A cover is wanted for the round zinc rose under each door lever, to hide its screws. It must come off without touching the lock's fixings, once the lever is removed.

From the door's face, on the lever's axis: the rose is 86.4 in diameter up to about 2 high, then draws in slightly to 86.2 at 4. It slopes through radius 40.9 at 6.6 high and radius 25 at 11.5, to a flat top 16.4 high inside radius 16. At its top and bottom edges it has a barb 3 wide, from 1.8 to 3.2 high, standing 0.5 out. A sleeve 19.9 across turns in the middle. The lever's foot turns 18 above the door.

It will be wiped, rained on and knocked by keys. 10,000 a year.

Only 1.6 mm lies between the rose's top and the lever's foot. A shell of 0.6 mm stainless steel fits in it: its top is 17 high, 1 mm under the lever. Stainless also stands rain and wiping without a coating that keys could chip.

The shell follows the rose's slopes and is 88 across. That leaves 0.2 mm round the rose, so it slides on by hand but does not rattle far. The centre hole is 21, clear of the turning sleeve, and the skirt ends 0.3 above the door so that it does not scrape the paint.

Two slots of 3.8 x 1.6 in the skirt snap over the barbs. A screwdriver in a slot prises the cover off again.

It is blanked, drawn, pierced and satin polished. Bends have a centre-line radius of 3, five times the thickness, which suits drawing.

CAD program (CadQuery, mm):

```python
"""Rose cover."""

import math

import cadquery as cq

BORE = 20
ROSE_R, ROSE_H, ROSE_RIM, CONE_R, CONE_Z, CROWN_R = 44, 17, 7, 25, 12, 17
COVER_T = 0.6
SNAP_W = 3
SNAP_H = 1.4
SNAP_Z = 1.8


def band(points, t, radius):
    """Section of a bent sheet, from its centre line and that line's radius."""
    pts = [cq.Vector(x, z, 0) for x, z in points]
    normals = [(b - a).cross(cq.Vector(0, 0, 1)).normalized() for a, b in zip(pts, pts[1:])]

    # each side: its start, three points for each bend, its end
    sides = []
    for d in (t / 2, -t / 2):
        side = [pts[0] + normals[0] * d]
        for corner, a, b in zip(pts[1:], normals, normals[1:]):
            r = math.copysign(radius, b.cross(a).z)
            centre = corner + (a + b) * (r / (1 + a.dot(b)))
            side += [centre - n * (r - d) for n in (a, (a + b).normalized(), b)]
        side.append(pts[-1] + normals[-1] * d)
        sides.append(side)

    near, far = sides[0], sides[1][::-1]
    section = cq.Workplane("XZ").moveTo(near[0].x, near[0].y)
    for side in (near, far):
        if side is far:
            section = section.lineTo(side[0].x, side[0].y)
        for i in range(1, len(side) - 1, 3):
            start, middle, end = side[i:i + 3]
            section = section.lineTo(start.x, start.y).threePointArc(
                (middle.x, middle.y), (end.x, end.y)
            )
        section = section.lineTo(side[-1].x, side[-1].y)
    return section.close()


def cover_shell(hole, skirt):
    h = COVER_T / 2
    points = [
        (hole / 2, ROSE_H - h),
        (CROWN_R, ROSE_H - h),
        (CONE_R, CONE_Z),
        (ROSE_R - h, ROSE_RIM),
        (ROSE_R - h, skirt),
    ]
    return band(points, COVER_T, 3).revolve(360, (0, 0, 0), (0, 1, 0))


def snap_slot():
    """Takes a barb of the rose, and a screwdriver to prise the cover off."""
    return (
        cq.Workplane("XZ")
        .center(0, SNAP_Z + SNAP_H / 2)
        .rect(SNAP_W + 0.8, SNAP_H + 0.2)
        .extrude(ROSE_R + 1, both=True)
        .edges("|Y")
        .fillet(0.3)
    )


result = cover_shell(BORE + 1, 0.3).cut(snap_slot())
```
